The last bending link of a robot's wrist carries the tool's reducer and its gear train.

From the wrist centre, in mm (forward; left along the bend axis; up):
- Reducer: face 158 forward, spigot 130 × 24, twelve M6 on a 143 circle, at 30° to 150° from sideways in 24° steps, above and below.
- Bend axis: floating bearing 50 × 72 × 12 at 58 to 70 left; seal 72 × 8 at 49 to 57.
- Cross shaft 98 forward: bearings 32 × 9 at 33 and 56 left, a 6 mm stop ring beyond. Its 49 mm mitre gear meets the tool axis.
- Two 102 mm gears, 73 to 89 left, on both axes.
- Cover at 92 left, 224 × 130, centred 47 forward; M5 at (±90, ±46), (0, ±53) from its middle.
- Right cheek: plane 100 right, 139 forward; M10 at ±11, ±33 up, 12 mm dowels at ±53.
- Peak 2,700 N m about the bend axis.
- Greased inside; 1,000 yearly.

Two gear rooms, two bearing bores and three bolted faces have to stay in line, so one casting holds them all. Ductile iron, sand cast, allows cored rooms; the seats and faces are then machined.

The gear room follows the two wheels at a radius of 53.5 mm, 2.5 mm clear of their tips. A second core makes the mitre room, 53 mm high round the 49 mm gear, with walls of about 5.5 mm. It opens into the reducer's seat, through which the front gear goes in. A core that ended within that seat, 150 mm forward, would stop 11 mm inside the rough casting's front face at 161; iron would shut it in, and nothing would hold or vent it. So the core runs on through that face into a print, at its full 53 × 55 mm; the reducer's seat is bored wider than that, so the finished part stays the same.

The bend bearing's bore is 72.02 mm, so the ring floats; the cross shaft's is 31.98 mm, a press fit.

The dowels take the peak torque as a couple: 2,700 / 0.106 = 25 kN each. Over 12 × 16 mm of hole that is 133 MPa. Three M10×1 ports on the underside serve the grease rooms.

The model, in build123d:

```python
"""Wrist housing."""

import math
from functools import cache
from typing import NamedTuple
from build123d import *

STOCK = 3  # machining allowance on castings
DRAFT = 1
SLIP = 0.04  # comes off spigots and running pins
SEAT = 0.02  # interference of bearing rings in housings (N7) and on bosses (m6)
PITCH = {3: 0.5, 4: 0.7, 5: 0.8, 6: 1, 8: 1.25, 10: 1.5, 12: 1.75, 16: 2, 20: 2.5, 30: 2}
CORE_HOLE = {3: 2.5, 4: 3.3, 5: 4.2, 6: 5, 8: 6.8, 10: 8.5, 12: 10.2, 16: 14, 20: 17.5, 30: 28}
CLEAR_HOLE = {3: 3.4, 4: 4.5, 5: 5.5, 6: 6.6, 8: 9, 10: 11, 12: 13.5, 16: 17.5, 20: 22}
SINK = {5: 10, 6: 11, 8: 15, 10: 17.5, 12: 20, 16: 28, 20: 40}


def on_x(x, y=0, z=0, way=1):
    return Plane((x, y, z), x_dir=(0, 1, 0), z_dir=(way, 0, 0))


def on_y(y, x=0, z=0, way=1):
    return Plane((x, y, z), x_dir=(1, 0, 0), z_dir=(0, way, 0))


def on_z(z, x=0, y=0, way=1):
    return Plane((x, y, z), x_dir=(1, 0, 0), z_dir=(0, 0, way))


def side(y):
    """The side view's plane, whose coordinates are x and z; it faces right."""
    return on_y(y, way=-1)


def polar(radius, angle):
    return radius * math.cos(math.radians(angle)), radius * math.sin(math.radians(angle))


def circle_of(count, diameter, start=0):
    return tuple(polar(diameter / 2, start + 360 * k / count) for k in range(count))


def grid_of(xs, ys):
    return tuple((x, y) for x in xs for y in ys)


def outline(corners, plane=Plane.XY):
    """A polygon; a corner's third number is its radius."""
    with BuildSketch() as sketch:
        with BuildLine():
            Polyline([c[:2] for c in corners], close=True)
        make_face()
        for x, y, radius in (c for c in corners if len(c) == 3):
            fillet(sketch.vertices().sort_by_distance((x, y, 0))[0], radius)
    face = sketch.sketch.face()
    return plane * (face if face.normal_at().Z > 0 else -face)


def oblong(width, height, radius, plane=Plane.XY):
    return outline([(sx * width / 2, sy * height / 2, radius) for sx, sy in ((1, 1), (-1, 1), (-1, -1), (1, -1))], plane)


def spun(corners, plane=Plane.XY):
    """A section (radius, height) revolved about the plane's normal."""
    with BuildPart() as part:
        revolve(outline(corners, Plane.XZ), Axis.Z)
    return part.part if plane is Plane.XY else plane * part.part


def slab(face, height, draft=0, edge=0):
    """An extrusion with draft, its far edges rounded."""
    with BuildPart() as part:
        extrude(face, height, taper=draft)
        if edge:
            fillet(part.faces().sort_by(Axis((0, 0, 0), face.normal_at()))[-1].edges(), edge)
    return part.part


def parted(face, ahead, behind, edges=(0, 0)):
    """An outline in a casting's parting, extruded with draft to both sides."""
    with BuildPart() as part:
        add([slab(face, ahead, DRAFT, edges[0]), slab(-face, behind, DRAFT, edges[1])])
    return part.part


class Bore(NamedTuple):
    """A round seat below a finished face; of depth 0 it is that face. boss: a spigot left standing; over: stock above."""
    face: Plane
    d: float
    depth: float = 0
    fit: bool = False
    through: bool = False
    boss: float = 0
    over: float = STOCK + 1
    lead_in: bool = True

    def room(self):
        r, inner, lead = self.d / 2, self.boss / 2, 0.8
        wall = [(r, -lead), (r + lead, 0), (r + lead, 0.1), (r, 0.1)] if self.fit and self.lead_in and not inner else []
        spigot = [(inner - lead, self.over), (inner - lead, 0), (inner, -lead)] if self.fit and inner else [(inner, self.over)]
        return [spun([(inner, -self.depth), (r, -self.depth), *wall, (r, self.over), *spigot], self.face)]


class Flat(NamedTuple):
    """A rectangular milled face."""
    face: Plane
    width: float
    height: float
    over: float = STOCK + 1

    def room(self):
        return [self.face * Pos(-self.width / 2, -self.height / 2) * Solid.make_box(self.width, self.height, self.over)]


class Holes(NamedTuple):
    """A pattern of holes. thread: size and depth; sink: diameter and depth of a counterbore."""
    face: Plane
    spots: tuple
    d: float
    depth: float
    thread: tuple = ()
    sink: tuple = ()
    through: bool = False
    reamed: bool = False
    pitch: float = 0

    def room(self):
        d, depth = self.thread or self.sink or (self.d, self.depth)
        end, over = -self.depth - self.through, 2 if self.sink else 0.5
        steps = [(self.d / 2, end), (self.d / 2, -depth), (d / 2, -depth)] if depth < self.depth else [(d / 2, end)]
        hole = spun([(0, end), *steps, (d / 2, over), (0, over)])
        return [self.face * Pos(*spot) * hole for spot in self.spots]


def tapped(face, spots, size, engaged, through=False, pitch=0):
    core, pitch = (size - pitch, pitch) if pitch else (CORE_HOLE[size], PITCH[size])
    thread = engaged if through else math.ceil(engaged + 1.5 * pitch)
    return Holes(face, spots, core, thread if through else math.ceil(thread + 2.5 * pitch), (size, thread), through=through, pitch=pitch)


def drilled(face, spots, size, depth, sink=0):
    return Holes(face, spots, CLEAR_HOLE[size], depth, sink=(SINK[size], sink) if sink else (), through=True)


def machined(blank, cuts):
    with BuildPart() as part:
        add(blank)
        if cuts:
            add([room for cut in cuts for room in cut.room()], mode=Mode.SUBTRACT)
    return part.part


class Turned(NamedTuple):
    """A turned piece along z from 0: its steps outside and inside as (diameter, up to z), every edge chamfered by lead."""
    outside: tuple
    inside: tuple = ()
    lead: float = 0.5
    cuts: tuple = ()

    @property
    def length(self):
        return self.outside[-1][1]

    def contour(self, steps, way):
        points, start = [], 0
        for k, (d, end) in enumerate(steps):
            r, eased = d / 2, d / 2 - way * self.lead
            proud = lambda other: not 0 <= other < len(steps) or way * (d - steps[other][0]) > 2 * self.lead
            points += [(eased, start), (r, start + self.lead)] if proud(k - 1) else [(r, start)]
            points += [(r, end - self.lead), (eased, end)] if proud(k + 1) else [(r, end)]
            start = end
        return points

    def solid(self):
        inner = self.contour(self.inside, -1) or [(0, 0), (0, self.length)]
        return machined(spun(self.contour(self.outside, 1) + inner[::-1]), self.cuts)


CENTRE = ((0, 0),)


def grease_port(face, wall):  # M10x1, for a DIN 906 plug or a DIN 71412 nipple
    return tapped(face, CENTRE, 10, wall, True, pitch=1)


def zero_mark(face):
    return Holes(face.offset(1), CENTRE, 3, 4)


def on_rim(axis, radius, angle):
    return Plane(axis.location * Rot(0, 0, angle) * on_x(radius).location)


KEY_W = 5


class Reducer(NamedTuple):
    flange: float
    flange_t: float
    spigot: float
    spigot_h: float
    case_end: float
    carrier: float
    output: float
    out_z: float
    case_holes: Holes
    out_holes: Holes
    recess: tuple  # diameter and depth of the planets' room
    centre: float
    sun: float
    seal: tuple  # bore and cord of the O-ring in the output face


def clusters(diameter):
    return tuple(polar(diameter / 2, 4 + 120 * k + 16 * (n - 2.5)) for k in range(3) for n in range(6))


J1_BOLTS = tuple(polar(190, a) for a in (*range(42, 151, 12), *range(-86, -49, 12)))
J6_BOLTS = tuple(polar(71.5, way * a) for way in (1, -1) for a in range(30, 151, 24))  # clear of the side gears' room
REDUCERS = {
    "J1": Reducer(468, 38, 400, 24, 38, 360, 426, 80, drilled(on_z(38), circle_of(24, 447), 10, 38, 11), tapped(on_z(80), J1_BOLTS, 16, 27), (300, 26), 132, 140, (408, 3)),
    "J2": Reducer(395, 30, 353, 37, 86, 315, 315, 133, drilled(on_z(30), circle_of(32, 374), 12, 30), tapped(on_z(133), clusters(216), 16, 23), (180, 50), 90, 22, (184, 3)),
    "J3": Reducer(325, 30, 284, 45, 80, 252, 252, 93, drilled(on_z(30), circle_of(24, 305), 12, 30), tapped(on_z(93), clusters(216), 12, 21), (180, 28), 60, 22, (184, 3)),
    "J4": Reducer(186, 28, 150, 35, 28, 132, 132, 36, drilled(on_z(28), circle_of(12, 168), 8, 28, 9), tapped(on_z(36), circle_of(15, 116), 8, 15), (94, 12), 62, 48, (98, 2)),
    "J5": Reducer(200, 16, 160, 22, 27, 140, 140, 35, drilled(on_z(16), circle_of(12, 182), 8, 16), tapped(on_z(35), circle_of(15, 116), 8, 16), (94, 12), 48, 20, (98, 2)),
    "J6": Reducer(158, 45, 130, 24, 45, 116, 116, 51, drilled(on_z(45), J6_BOLTS, 6, 45, 7), tapped(on_z(51), circle_of(12, 100, 15), 8, 13), (72, 12), 24, 15, (80, 2)),
}
J1, J2, J3, J4, J5, J6 = REDUCERS.values()
BACKLASH = 0.15
SPLINE_MODULE = 0.8


class ShaftSpline(NamedTuple):
    teeth: int
    circlip: int

    @property
    def tip(self):
        return SPLINE_MODULE * (self.teeth + 2)

    @property
    def minor(self):
        return SPLINE_MODULE * (self.teeth - 2)

    @property
    def groove(self):
        return SPLINE_MODULE * (self.teeth - 2.6)

    def broached(self):
        """The corners of the hub's hole."""
        flank = gap_flank(SPLINE_MODULE, self.teeth, 3, 0, 0.9)
        return [polar(r, (k + 0.5) * 360 / self.teeth + way * math.degrees(a)) for k in range(self.teeth) for way in (-1, 1) for r, a in flank[::way]]


class Spur(NamedTuple):
    blank: Turned
    module: float
    teeth: int
    face: tuple  # from and to along z
    key: tuple = ()  # width, reach from the axis
    spline: ShaftSpline = None


def gap_flank(module, teeth, count, backlash=BACKLASH, root=1.25):
    """Radius and half angle of the gap between two 20 degree involute teeth, from the root to past the tip."""
    pitch = module * teeth / 2
    base = pitch * math.cos(math.radians(20))
    involute = lambda r: math.tan(a := math.acos(min(base / r, 1))) - a
    radii = [pitch + module * ((root + 1.1) * k / (count - 1) - root) for k in range(count)]
    return [(r, (math.pi * module / 2 + backlash) / (2 * pitch) + involute(r) - involute(pitch)) for r in radii]


def keyed_wheel(teeth, bore, width, hub=0, cuts=()):
    """hub: the length of a collar that bears on a 6002's inner ring."""
    outside = ((23, hub),) * bool(hub) + ((2 * teeth + 4, hub + width),)
    return Spur(Turned(outside, ((bore, hub + width),), cuts=cuts), 2, teeth, (hub, hub + width), (KEY_W, bore / 2 + 2.3))


SIDE_GEAR_W, SIDE_GEAR_HUB = 16, 8
PULLER_HOLES = Holes(on_z(SIDE_GEAR_HUB + SIDE_GEAR_W), circle_of(2, 50, 90), 12, SIDE_GEAR_W, through=True)
SIDE_GEAR = keyed_wheel(49, 15 + SLIP / 2, SIDE_GEAR_W, SIDE_GEAR_HUB, (PULLER_HOLES,))  # slides on its key; an end screw clamps it
SIDE_CENTRES = SIDE_GEAR.module * SIDE_GEAR.teeth
PIVOT_SEAL_Y = 49
J6_FACE_X, CHEEK_Y, COVER_Y, PAD_Y = 158, 54, 92, -100
COVER_X = 47
COVER_L = 224
COVER_W = 130
COVER_R = 42
COVER_SCREWS = (*grid_of((-90, 90), (-46, 46)), (0, -53), (0, 53))
COVER_FACE = on_y(COVER_Y, COVER_X)
PAD_X, PAD_L = 139, 134
CHEEK_SCREWS, CHEEK_DOWELS = grid_of((PAD_X,), (-33, -11, 11, 33)), grid_of((PAD_X,), (-53, 53))
WRIST_HOUSING_GREASE = (grease_port(on_z(-37, SIDE_CENTRES, way=-1), 11), *(grease_port(on_z(-COVER_W / 2, x, 81, -1), 12) for x in (0, SIDE_CENTRES)))


def nose_outline(half, end, corner, y):
    """Round the front pair of mitre gears."""
    return outline([(SIDE_CENTRES - half, -half, half - 0.2), (end, -half, corner), (end, half, corner), (SIDE_CENTRES - half, half, half - 0.2)], side(y))


@cache
def wrist_housing_skin():
    front, rear = J6_FACE_X + STOCK, COVER_X - COVER_L / 2
    with BuildPart() as part:
        add(slab(oblong(COVER_L, COVER_W, COVER_R, on_y(COVER_Y + STOCK, COVER_X, way=-1)), COVER_Y + STOCK - CHEEK_Y + 1, DRAFT, 6))
        add(parted(outline([(rear + 1, CHEEK_Y), (170, CHEEK_Y), (170, 110), (rear + 1, 110)]), 80, 80), mode=Mode.INTERSECT)
        add(slab(nose_outline(32, 135, 6, 60), 96, edge=6) & parted(outline([(50, -35), (170, -35), (170, 70), (50, 70)]), 40, 40))
        add(parted(outline([(119, PAD_Y - STOCK - 0.5, 2), (front, PAD_Y - STOCK - 0.5), (front, -44), (119, -44)]), PAD_L / 2, PAD_L / 2))
        add(spun([(0, 111), (68, 117, 6), (93, 138, 10), (93, front), (0, front)], on_x(0)))
        add(spun([(0, -9), (11, -9), (10, 0, 1.5), (0, 0)], WRIST_HOUSING_GREASE[0].face))
        add(spun([(0, PIVOT_SEAL_Y - STOCK), (42, PIVOT_SEAL_Y - STOCK), (44, CHEEK_Y + 2), (0, CHEEK_Y + 2)], on_y(0)))
    return part.part


@cache
def wrist_housing_rooms():
    with BuildSketch(on_y(71)) as gears:
        with Locations((0, 0), (SIDE_CENTRES, 0)):
            Circle(SIDE_CENTRES / 2 + 4.5)
    # the mitre room's core runs out through the rough front face, to its print
    return [Solid.extrude(gears.sketch.face(), (0, 35, 0)), slab(nose_outline(26.5, J6_FACE_X + STOCK + 5, 4, 28), 55, edge=2)]


WRIST_HOUSING_MARK = zero_mark(on_rim(on_x(J6_FACE_X - 7), 93, 90))
WRIST_HOUSING_CUTS = (
    Flat(COVER_FACE, 236, 140), Bore(on_y(71, SIDE_CENTRES), 32 - SEAT, 38, fit=True), Bore(on_y(33, SIDE_CENTRES), 28, 6, through=True),
    tapped(COVER_FACE, COVER_SCREWS, 5, 8),
    Bore(side(PIVOT_SEAL_Y), 90), Bore(side(PIVOT_SEAL_Y), 72 + SLIP / 2, 23, fit=True, through=True),  # the bend bearing floats; the bend axis's own reducer, on the right cheek, alone locates this link
    Flat(on_y(PAD_Y, PAD_X, way=-1), 50, PAD_L + 6), tapped(side(PAD_Y), CHEEK_SCREWS, 10, 18), Holes(side(PAD_Y), CHEEK_DOWELS, 12, 17, reamed=True),
    Bore(on_x(J6_FACE_X), 250), Bore(on_x(J6_FACE_X), J6.spigot, 26, fit=True), tapped(on_x(J6_FACE_X), J6.case_holes.spots, 6, 12),
)
skin = wrist_housing_skin()
rooms = wrist_housing_rooms()
cuts = (*WRIST_HOUSING_CUTS, WRIST_HOUSING_MARK, *WRIST_HOUSING_GREASE)

with BuildPart() as part:
    add(skin)
    for room in rooms:
        add(room, mode=Mode.SUBTRACT)

result = machined(part.part, cuts)
```
